In a transformer's voltage selector, three copper rollers each connect two neighbouring fixed contacts. A rotor must carry the rollers round and keep them apart electrically.

Heights are from the cover's top, radii from the shaft's axis:

- Shaft 19.9 mm in diameter, ending at -122, with a 5 mm cross pin at -115 that points at one of the rollers.
- Fixed contacts: 14 mm in diameter on a 75 mm radius, from -84 to -104, 18° apart.
- Rollers: 28 mm in diameter, 15 mm high, 120° apart, centred at -95.7. Seated between two contacts, their centres are at 56.7 mm radius.
- Behind each roller, a plunger 11.9 mm in diameter and 9 mm long, and a spring 11.2 mm in diameter and 20 mm long when fitted, push outward with 70 N.
- A 3 mm lid, held by three M4 screws on a 44 mm radius, closes the top at -88.
- Torque 13 N m; 10 kV between phases; in oil.
- 300 a year.

Three phases meet in this one piece, so it is phenolic laminate: a turned disc 128 mm across and 20 mm thick, with a 40 mm hub for the cross pin. Its rim, at 64 mm radius, passes 4 mm inside the contacts.

Each roller lies in a milled nest, open outward. Rolling over a contact pushes its centre in to 75 - 21 = 54 mm, a travel of 2.7 mm; the nest allows 3.2 mm. It is 29.5 mm wide, 1.5 mm more than the roller, so the roller can shift sideways and settle on both contacts even when the shaft stops slightly off. It is 15.4 mm deep, for 0.2 mm of play above and below.

Behind each nest a 12 mm bore guides plunger and spring. It ends at 13.7 mm radius, leaving a 3.7 mm wall to the shaft's bore. The three screw holes lie midway between the nests.

CAD program (FreeCAD, mm):

```python
"""Drive plate."""

import math
import FreeCAD as App
import Part
from FreeCAD import Vector

SPRING_PIN_D = 5
EDGE = 0.5  # chamfer on turned edges
TAP_STEP = 18
TAP_PHASES = (60, 180, 300)
CONTACT_R = 75
CONTACT_D = 14
SHAFT_D = 20
SHAFT_LOW = -122
DRIVE_D, DRIVE_TOP, DRIVE_T, DRIVE_HUB, DRIVE_PIN_Z = 128, -88, 20, 40, -115
LID_SCREW_R = 44
LID_SCREWS = 3
ROLLER_D = 28
ROLLER_H = 15
ROLLER_PLAY = 0.2
ROLLER_Z = DRIVE_TOP - ROLLER_PLAY - ROLLER_H / 2
HALF_STEP = math.radians(TAP_STEP / 2)
ROLLER_R = CONTACT_R * math.cos(HALF_STEP) - math.sqrt(((ROLLER_D + CONTACT_D) / 2) ** 2 - (CONTACT_R * math.sin(HALF_STEP)) ** 2)
ROLLER_TRAVEL = 3.2
PLUNGER_L = 9
PLUNGER_BORE = 12
CONTACT_SPRING = (11.2, 1.6, 20)
PLUNGER_R = ROLLER_R - ROLLER_D / 2
NEST_PLAY = 1.5  # more than the shaft's backlash, so that each roller settles on both its contacts
NEST_W, NEST_DEPTH, NEST_BACK, NEST_R = ROLLER_D + NEST_PLAY, ROLLER_H + 2 * ROLLER_PLAY, PLUNGER_R - ROLLER_TRAVEL, 7
SPRING_SEAT_R = PLUNGER_R - PLUNGER_L - CONTACT_SPRING[2]
ORIGIN, X, Z = Vector(0, 0, 0), Vector(1, 0, 0), Vector(0, 0, 1)

under, bore, hub, rim, side = DRIVE_TOP - DRIVE_T, SHAFT_D / 2, DRIVE_HUB / 2, DRIVE_D / 2, NEST_W / 2

# half section, with a fillet of radius 1 between hub and disc
section = Part.makePolygon([Vector(r, 0, z) for r, z in (
    (hub + 1, under),
    (rim - EDGE, under),
    (rim, under + EDGE),
    (rim, DRIVE_TOP),
    (bore + EDGE, DRIVE_TOP),
    (bore, DRIVE_TOP - EDGE),
    (bore, SHAFT_LOW),
    (hub - EDGE, SHAFT_LOW),
    (hub, SHAFT_LOW + EDGE),
    (hub, under - 1),
)])
fillet = Part.Arc(
    Vector(hub, 0, under - 1),
    Vector(hub + 1 - math.sqrt(0.5), 0, under - 1 + math.sqrt(0.5)),
    Vector(hub + 1, 0, under),
).toShape()
plate = Part.Face(Part.Wire(section.Edges + [fillet])).revolve(ORIGIN, Z, 360)

# a nest for each roller, and behind it a bore for plunger and spring
nest = Part.makeBox(DRIVE_D - NEST_BACK, NEST_W, NEST_DEPTH, Vector(NEST_BACK, -side, DRIVE_TOP - NEST_DEPTH))
back_corners = [e for e in nest.Edges if e.CenterOfMass.x < NEST_BACK + 0.01 and abs(e.CenterOfMass.y) > side - 0.01]
nest = nest.makeFillet(NEST_R, back_corners)
plunger_bore = Part.makeCylinder(PLUNGER_BORE / 2, rim, Vector(SPRING_SEAT_R, 0, ROLLER_Z), X)
for turn in TAP_PHASES:
    plate = plate.cut(nest.rotated(ORIGIN, Z, turn))
    plate = plate.cut(plunger_bore.rotated(ORIGIN, Z, turn))

screw_hole = Part.makeCylinder(2, DRIVE_T + 2, Vector(LID_SCREW_R, 0, under - 1))  # M4
for i in range(LID_SCREWS):
    plate = plate.cut(screw_hole.rotated(ORIGIN, Z, i * 360 / LID_SCREWS))

plate = plate.cut(Part.makeCylinder(SPRING_PIN_D / 2, DRIVE_D, Vector(-rim, 0, DRIVE_PIN_Z), X))

result = plate
Part.show(result)
```
